- Sits between a turning aluminium auger and the rear wall of a grinder's aluminium barrel; takes the backward thrust and carries the auger's tail.
- Datum: that wall, lengths rearward. The wall is flat out to about 37 mm across and has a 19.5 mm bore, 5 mm long.
- A 12 mm hardened steel spindle passes through.
- The auger's thrust face is 32 mm across.
- Behind the bore, a 7 mm drip hole in the floor is centred at 8 mm; a turning coupling begins at 7.5 mm.
- Thrust: at most 3.6 kN for a moment, if friction took none of the 12 N m. About 150 rpm.
- Meat juice and washing water; it should hold juice back, and lead what passes to the drip hole.
- 100,000 a year.

Aluminium rubbing on aluminium would gall, so a plastic piece goes between. Polyamide 6 slides well on both metals and is tough. It is moulded in one shot and parted at the flange's rim.

The flange is 30 mm across and 2.5 mm thick. On the wall it bears from 19.5 to 30 mm, about 408 mm², so 3.6 kN gives 9 MPa. Wear under real thrust is still to be tested.

A sleeve 19.1 mm across fills the barrel's bore with 0.2 mm of room all round, because polyamide swells in water. Inside it clears the spindle by 0.1 mm. These narrow gaps hold juice back but don't seal.

The sleeve runs on to 7 mm, 2 mm past the bore, so juice leaves its end above the drip hole and 0.5 mm short of the coupling. Its end is bevelled, which helps it into the bore.

The model, in CadQuery:

```python
"""Thrust washer. Its sleeve has room to swell, and ends over the drip hole.

z runs rearward along the spindle's axis; the barrel's rear wall is at z = -15.
"""

import cadquery as cq

BORE_END = -15
JOURNAL_D = 19.5
WASHER_T, WASHER_D = 2.5, 30
AUGER_BACK = BORE_END - WASHER_T
SPINDLE_D = 12
COUPLING_AT = -7.5


def turned(*points):
    """The solid that (radius, z) points sweep about z."""
    return cq.Workplane("XZ").polyline(points).close().revolve(360, (0, 0, 0), (0, 1, 0))


bore, sleeve, end = SPINDLE_D / 2 + 0.1, JOURNAL_D / 2 - 0.2, COUPLING_AT - 0.5

result = turned(
    (bore, AUGER_BACK),
    (WASHER_D / 2, AUGER_BACK),
    (WASHER_D / 2, BORE_END),
    (sleeve, BORE_END),
    (sleeve - 0.06, end - 0.6),
    (sleeve - 0.6, end),
    (bore + 0.09, end),
)
```
